An electric steering gearbox turns a boat motor's shaft. Its last intermediate gear takes drive from a small pinion and passes it to the output gear.

Heights are from the top of the housing post on which the part runs:
- Fixed axle, 6 mm in diameter; above the part a loose spacer, 40 mm long, under a stop in the cover at 52.5 mm.
- Driving pinion: 12 teeth, module 1, profile shift +0.4, axis 30 mm away, teeth from -1.6 to 5.4 mm.
- Output gear: 66 teeth, module 1.25, profile shift -0.4, axis 48.75 mm away, teeth from 6.1 to 14.1 mm.
- All teeth have a 20° pressure angle. Backlash is 0.16 mm a pair, half from each gear.
- Below the output gear, its tube is 47 mm across.

The output must deliver 10 Nm, in both directions and with frequent reversals. The gearbox is closed and gets no service. We build 30,000 gearboxes a year, with one of these in each.

The centre distances settle the teeth: 48 of module 1 for the wheel and 12 of module 1.25 for the pinion. Twelve teeth would be undercut without correction, so the pinion has a shift of +0.4 and the wheel -0.4, opposite to their mates.

At the output gear's 41.25 mm pitch radius, 10 Nm is a tooth force of 242 N. The pinion meets that gear over 6 mm of width.

Wheel and pinion are one piece, so no joint between them carries torque. Spur teeth in two levels can be pressed from steel powder, then sintered and hardened. At this volume that avoids cutting teeth. The program draws each flank through seven points of its involute, because a single arc would stray up to 0.05 mm from it on the pinion, and the teeth wouldn't run true. The press tools can take their flanks from this model, but not its sharp tooth roots, where frequent reversals would start cracks. The tools must round these to a radius of 0.3 mm, which stays clear of the mating teeth. Oil held in the pores lubricates the 6.1 mm bore on its axle.

The wheel is 5 mm thick and the whole part 12 mm high, which with the 40 mm spacer leaves 0.5 mm of end play. The wheel is 49.1 mm across its tips and passes the output tube by 0.7 mm. Between bore and tooth roots the pinion keeps 3.4 mm of metal.

CAD program (FreeCAD, mm):

```python
"""Final cluster."""

import math

import FreeCAD as App
import Part
from FreeCAD import Vector

MODULE = 1
LAST_MODULE = 1.25
PINION = 12
WHEEL = 48
SHIFT = 0.4
CLUSTER_H = 12
WHEEL_W = 5
AXLE_D = 6


def gear_outline(module, teeth, shift):
    """Teeth of 20 degrees with 0.16 of backlash a pair; each flank is straight from its root to the base circle, then a spline through seven points of its involute."""
    pitch = module * teeth / 2
    base, involute = pitch * math.cos(math.radians(20)), lambda a: math.tan(a) - a
    thick = module * (math.pi / 2 + 2 * shift * math.tan(math.radians(20))) - 0.08
    half = lambda r: thick / 2 / pitch + involute(math.radians(20)) - involute(math.acos(min(base / r, 1)))
    root, tip = [pitch + module * (shift + h) for h in (-1.25, 0.95)]
    radii = [root, *[base + (tip - base) * (k / 6) ** 2 for k in range(7)]]  # closest together at the base circle, where the involute bends most

    def flank(n, s):
        angles = [2 * math.pi * n / teeth + s * half(r) for r in radii]
        return [Vector(r * math.cos(a), r * math.sin(a), 0) for r, a in zip(radii, angles)]

    def line(a, b):
        return Part.LineSegment(a, b).toShape()

    def spline(points):
        curve = Part.BSplineCurve()
        curve.interpolate(points)
        return curve.toShape()

    edges = []
    for k in range(teeth):
        rise, fall = flank(k, -1), flank(k, 1)
        following = flank((k + 1) % teeth, -1)
        edges += [
            line(rise[0], rise[1]),
            spline(rise[1:]),
            line(rise[-1], fall[-1]),
            spline(fall[:0:-1]),
            line(fall[1], fall[0]),
            line(fall[0], following[0]),
        ]
    return Part.Wire(edges)


wheel = Part.Face(gear_outline(MODULE, WHEEL, -SHIFT)).extrude(Vector(0, 0, WHEEL_W))
pinion = Part.Face(gear_outline(LAST_MODULE, PINION, SHIFT)).extrude(Vector(0, 0, CLUSTER_H))
bore = Part.makeCylinder((AXLE_D + 0.1) / 2, CLUSTER_H + 2, Vector(0, 0, -1))

result = wheel.fuse(pinion).cut(bore).removeSplitter()
Part.show(result)
```
